Eight countersunk screws hold each end of a robot's forearm tube. Their heads collect chips and look unfinished, so they need covering.

- The tube is 86 mm in diameter. The screws' mouths are 9.6 mm wide, centred 9 mm from the tube's end, and the heads lie below the surface.
- The castings beyond the tube's ends are 88 mm in diameter at the elbow and 87 mm at the wrist. The cover may stand at most 0.5 mm proud of either.
- It must go on, or be replaced, with both castings already fixed.
- It carries no load, but gets knocked and wiped with coolant on it.
- 100 robots a year.

With a casting at both ends, no closed ring can be slid on any more. Each cover is therefore half a sleeve, and two are bonded on from opposite sides.

Only about 1 mm of height is available, so sheet is the natural start. A strip of 0.8 mm 5052-H32 is cut and rolled to a half circle of 86.2 mm inside. This alloy bends without cracking and resists coolant, and no tool has to be paid for.

Outside, the band measures 87.8 mm. That is 0.1 mm below the elbow casting and 0.4 mm above the wrist's. The 0.1 mm under it is room for adhesive.

It is 16 mm wide. The screw mouths end 13.8 mm from the tube's end, so about 2 mm of band is left beyond them to bond and seal.

CAD program (CadQuery, mm):

```python
"""Forearm band. One half of the thin sleeve over the screws at the tube's end."""

import cadquery as cq

FORE_D = 86
FORE_SPIGOT = 18
FORE_BAND = 0.8
BAND_PLAY = 0.2

bore = FORE_D + BAND_PLAY
od = bore + 2 * FORE_BAND

result = (
    cq.Workplane("XY")
    .moveTo(od / 2, 0)
    .threePointArc((0, od / 2), (-od / 2, 0))
    .lineTo(-bore / 2, 0)
    .threePointArc((0, bore / 2), (bore / 2, 0))
    .close()
    .extrude(FORE_SPIGOT - 2)
)
```
